- Job: the floor of a round cable tray in a robot's base. A plastic band carrier with five cables rolls and slides on it each time the robot turns.
- Datum: the robot's upright axis; angles from +x, which points to the rear.
- It rests on a reducer's flange, 138 mm across, and on six pillars of 10 mm diameter on a 224 mm circle, at 30°, 90° and so on, all level.
- The reducer's body, 113 mm across, stands up through the middle. The tray's mouth, through which the floor is lowered, has a radius of 128.5 mm; the wall below is a little wider.
- Pillars at 30°, 270° and 330° have M4 threads. The loop's fold sweeps from 105° to 245°; elsewhere the carrier keeps within 70 mm of the axis or beyond 118 mm, except at its fixed end: a tab there, 1.2 mm thick, reaches in to 107 mm and is screwed through this floor to the pillar at 30°.
- The cables rise at x = 114, from y = -27 to 8, and bend toward +y on a 20 mm radius.
- Dry, some dust. 300 a year.

The carrier rubs here at every turn, so I want a slippery floor with no step in it. Acetal sheet, 1.5 mm thick and laser-cut, gives that without a tool. It spans 38 mm from flange to pillars, and about 100 mm from one pillar to the next near the rim.

The disc is 255 mm across, 1 mm clear of the tray's mouth all round, and its 114 mm hole clears the reducer's body by 0.5 mm. Three 4.5 mm holes use the threaded pillars at 30°, 270° and 330°. The fold never gets there, so screw heads can stand on the surface.

A notch open to the rim, from x = 104 outward and from y = -30 to 28, lets the cables up. It reaches further toward +y because they are still bending that way as they pass the sheet.

CAD program (FreeCAD, mm):

```python
"""Loop liner."""

from math import cos, radians, sin

import FreeCAD as App
import Part
from FreeCAD import Vector

CLEAR = {3: 3.4, 4: 4.5, 5: 5.5, 6: 6.6, 8: 9}

GEAR_32_BODY = 113
FOOT = 292
LIP_IN = 128.5
LINER_T = 1.5
LINER_GAP = 1
LINER_NOTCH = (104, -30, 28)
PILLAR_PCD = 224
LOOP_FIXED = 30


def polar(r, angle):
    return r * cos(radians(angle)), r * sin(radians(angle))


def ring(circle, count, start=0):
    return [Vector(*polar(circle / 2, start + 360 * k / count), 0) for k in range(count)]


def rounded(x0, x1, y0, y1, r, thickness):
    block = Part.makeBox(x1 - x0, y1 - y0, thickness, Vector(x0, y0, 0))
    upright = [e for e in block.Edges if e.BoundBox.ZLength > thickness / 2]
    return block.makeFillet(r, upright)


def sheet(shape, thickness, spots=(), windows=()):
    """A flat piece, with holes for M4 screws."""
    holes = [Part.makeCylinder(CLEAR[4] / 2, thickness, spot) for spot in spots]
    for tool in list(windows) + holes:
        shape = shape.cut(tool)
    return shape.removeSplitter()


PILLARS = ring(PILLAR_PCD, 6, LOOP_FIXED)
LINER_TAPS = PILLARS[:1] + PILLARS[-2:]  # where the loop's fold never comes

front, right, left = LINER_NOTCH

result = sheet(
    Part.makeCylinder(LIP_IN - LINER_GAP, LINER_T),
    LINER_T,
    LINER_TAPS,
    [
        Part.makeCylinder(GEAR_32_BODY / 2 + LINER_GAP / 2, LINER_T),
        rounded(front, FOOT, right, left, 6, LINER_T),
    ],
)
Part.show(result)
```
